- Job: cover and seal a clamped joint near the wrist of a robot arm, against dust and splashes (IP54).
- The clamp is a ring of Ø71 outside, 7.3 mm high. It sits in the middle of a 7.7 mm gap between two flat faces.
- One face is Ø74, the other Ø75. They don't turn against each other.
- The cover goes on from the Ø75 tube beside the gap and comes off again for service, without tools that could scratch paint.
- It should stand no more than 1 mm above the Ø75 tube, since people work beside the arm.
- Yearly need: 300.

A closed elastic ring needs no fastener and has no split to leak. EPDM suits it, as it stretches easily and stands ageing in air.

The bore is Ø69.6, 2% under the Ø71 clamp, so the ring grips once it is in place. To pass the Ø75 tube it stretches by 75 / 69.6, about 8%, which fingers can manage.

Sealing is on the two flat faces. Each side has a bead, moulded between Ø71.6 and Ø73. The stretch carries it out to about Ø73 to 74.4, so its outer edge just overhangs the Ø74 face; the seal there has to be tested. Across the beads the ring is 8.7 mm high in a 7.7 mm gap, so each is squeezed by 0.5 mm. Beside the beads the section slopes back, which gives the rubber somewhere to go. The outside is moulded at Ø75 and stands about 0.7 mm above the tube once stretched. Compression moulding makes this plain ring in a simple two-part mould.

CAD program (OpenSCAD, mm):

```openscad
// Wrist band, drawn as moulded. Its two beads are squeezed between the gap's flat faces: the Ø74 one at z = 0 and the Ø75 one at z = 7.7.

$fn = 192;

// outside
out = 53;
end = 43;
// the clamp
clamp = 71;

RIM_HEIGHT = 2;  // the bright edge of a coupling ring
BAND_STRETCH = 0.02;
CLAMP_PLAY = [0.2, 0.5];

// heights along a joint's axis, from the output to the cap
flange_z = -out + RIM_HEIGHT;
clamp_height = -end - flange_z - CLAMP_PLAY[0] - CLAMP_PLAY[1];

FORE_TUBE = 75;
WRIST_GAP = clamp_height + 2 * CLAMP_PLAY[0];  // the band at the forearm's end

hole = clamp * (1 - BAND_STRETCH);
bead = clamp + 0.6;
press = 0.5;

// corners are (diameter, z)
module turned(corners) {
    rotate_extrude()
        polygon([for (c = corners) [c[0] / 2, c[1]]]);
}

turned([
    [hole, press],
    [bead, -press],
    [bead + 1.4, -press],
    [FORE_TUBE, press],
    [FORE_TUBE, WRIST_GAP - press],
    [bead + 1.4, WRIST_GAP + press],
    [bead, WRIST_GAP + press],
    [hole, WRIST_GAP - press]
]);
```
